When a foam drone noses in, its battery must not slide forward into the camera. Design the piece that stops it, for 6,000 aircraft a year. Stations are from the nose, heights from the ground line. The pack's front is at station 42. It is 67 mm wide and consists of round cells lying across, 18.4 mm in diameter, with axes 27 and 45.5 mm high; the cells weigh 368 g and the shock is 10 g. The fuselage's foam side walls stand 96 to 98 mm apart here and are 5 to 7 mm thick. A camera 19 mm square, centred 43 mm up, sits ahead of station 32 and must be able to come out rearward past this part once the battery is out.

At 10 g the cells push with 0.368 × 98 = 36 N. I carry that across to both side walls on a flat bar of 2 mm birch plywood, laser-cut, since the shape is flat and needs no tool.

The bar is 103 mm long, so each end sits about 3 mm in a slot in the foam, over a height of 22 mm. Its lower part, from 20 mm up, meets the lower cells. Two horns rise to 49 mm, between 22 and 33 mm from the centre, and catch the upper cells as well, so the pack cannot tip over the bar. Between the horns the edge drops to 32 mm, which lets the camera pass with 1.5 mm under it.

That leaves the middle 12 mm deep, the weakest section. With 18 N at each end, a 17 mm lever from slot to pack and stiff cells that bear at the pack's edges, it sees about 38 MPa. Thin birch plywood bears roughly 65 MPa in bending along its face grain, but only about 10 across it. So the bar holds only with the face grain along its length, and must be laid that way on the sheet for cutting. All corners are rounded to 1.5 mm.

The model, in CadQuery:

```python
"""Battery stop. In its own plane: y is the height. The face grain runs along x."""

import cadquery as cq

PLY = 2
STOP_X = 51.5
STOP_Z = (20, 42)
STOP_HORNS, STOP_NOTCH_Z = (22, 33, 49), 32  # they reach the upper cells; the camera passes between them


def both_sides(half):
    return [*half, *((-x, y) for x, y in reversed(half))]


(low, high), (inner, outer, top) = STOP_Z, STOP_HORNS
stop = (
    cq.Workplane("XY")
    .polyline(both_sides([(STOP_X, low), (STOP_X, high), (outer, high), (outer, top), (inner, top), (inner, STOP_NOTCH_Z)]))
    .close()
    .extrude(PLY)
    .edges("|Z")
    .fillet(1.5)
)

result = stop
```
